Parts of up to 3 kg are pushed over a fixed ring plate, thousands of times a week. A replaceable sliding surface is needed for the plate's front length.

Datum: the dial's axis at deck level, angles anticlockwise from +x.
- Plate below: top at z 148, radius 392 to 535, from 218° to a straight end at y -171.
- Sliding surface: z 152. Nests pass above at z 155, nowhere inside radius 410.
- M5 threads in the plate at radius 401: 221°, 249°, 277°, 305°, 332°. Button heads are 9.5 mm wide and 2.75 mm high.
- Parts sweep from radius 418 to 531 and must not catch on a screw or an edge. They arrive from a gate at y -170 and leave for another sheet at 218°.
- Countersunk screws in the plate are to be covered.
- Room temperature varies by 10 °C. 12 a year.

Acetal slides dry with a friction of about 0.2 and is kind to the parts. The height between plate and sliding surface is 4 mm, so I cut the piece from 4 mm sheet by laser, to the plate's own outline. It then hides the plate's screws.

Its own five screws sit at radius 401. Their heads reach 405.75, inside both the nests at 410 and the parts at 418, so they may stand proud and no countersink weakens the thin sheet.

The holes are 6.5 mm for M5. Over the 661 mm between the end screws, acetal grows about 0.6 mm more than aluminium in 10 °C, or 0.3 mm at each end, and the holes give 0.75 mm.

At both ends the top edge is ramped, 1 mm deep at 30°. A part then climbs over a small step in height and doesn't hit a square edge.

The model, in build123d:

```python
"""Front liner, drawn about the dial's axis from its underside, which lies on the plate at z 148."""

import math
from build123d import *

X = Vector(1, 0, 0)
Z = Vector(0, 0, 1)
CUT = Mode.SUBTRACT
ON_BASE = (Align.CENTER, Align.CENTER, Align.MIN)


def spot(x, y, z, way=Z, along=None):
    """A place whose own z looks that way, out of the work; its own x runs along the given way, or level."""
    if along is None:
        along = X if abs(way.Z) > 0.9 else Z.cross(way)
    return Plane((x, y, z), x_dir=along, z_dir=way).location


def turned(angle):
    return Rot(0, 0, angle)


def polar(radius, *angles):
    return [(radius * math.cos(math.radians(a)), radius * math.sin(math.radians(a))) for a in angles]


def level(points, z=0, way=Z, along=None):
    return [spot(x, y, z, way, along) for x, y in points]


LOOSE = 6.5  # for M5, with room for the long sheet to grow
NEST_R = 468
TRACK_IN = 392
TRACK_OUT = 535
LINER_T = 4
LINER_SCREW_R = 401
TRACK_JOINT = 2
RAMP_DROP = 1
RAMP_ANGLE = 30
TRACKS = {"Rear": ((0, 135), polar(408, 33) + polar(NEST_R, 45, 128), (28, 63, 98, 132)),
          "Left": ((135, 218), polar(NEST_R, 142, 180, 211), (138, 164, 190, 215)),
          "Front": ((218, 360), polar(NEST_R, 225, 315) + polar(408, 327), (221, 249, 277, 305, 332))}
GATE_W = 340
GATE_PLAY = 1


def field(x0, x1, y0, y1, r=0, mode=Mode.ADD):
    with Locations(((x0 + x1) / 2, (y0 + y1) / 2)):
        if r:
            RectangleRounded(abs(x1 - x0), abs(y1 - y0), r, mode=mode)
        else:
            Rectangle(abs(x1 - x0), abs(y1 - y0), mode=mode)


def outline(*points, mode=Mode.ADD):
    area = sum(a[0] * b[1] - a[1] * b[0] for a, b in zip(points, points[1:] + points[:1]))
    Polygon(*(points if area > 0 else points[::-1]), align=None, mode=mode)


def boss(d, z0, z1, at=(Location(),), mode=Mode.ADD):
    with Locations(*(place * Pos(0, 0, z0) for place in at)):
        Cylinder(d / 2, z1 - z0, align=ON_BASE, mode=mode)


def drill(seats, d, depth):
    boss(d, -depth, 0, seats, CUT)


def ramps(top, edges):
    chamfer(edges, RAMP_DROP / math.tan(math.radians(RAMP_ANGLE)), RAMP_DROP, reference=top)


def track_plan(side):
    """The ring between that length's two joints, less the room for the gate."""
    start, end = TRACKS[side][0]
    with BuildSketch() as plan:
        Circle(TRACK_OUT)
        Circle(TRACK_IN, mode=CUT)
        outline((0, 0), *polar(2 * TRACK_OUT, start, (start + end) / 2, end), mode=Mode.INTERSECT)
        with Locations(turned(start), turned(end)):
            field(0, 2 * TRACK_OUT, -TRACK_JOINT / 2, TRACK_JOINT / 2, mode=CUT)
        field(0, 2 * TRACK_OUT, -GATE_W / 2 - GATE_PLAY, GATE_W / 2 + GATE_PLAY, mode=CUT)
    return plan.sketch


side = "Front"

with BuildPart() as sheet:
    extrude(track_plan(side), LINER_T)
    top = sheet.faces().sort_by(Axis.Z)[-1]
    ramps(top, top.edges().filter_by(GeomType.LINE))
    drill(level(polar(LINER_SCREW_R, *TRACKS[side][2]), LINER_T), LOOSE, LINER_T)

result = sheet.part
```
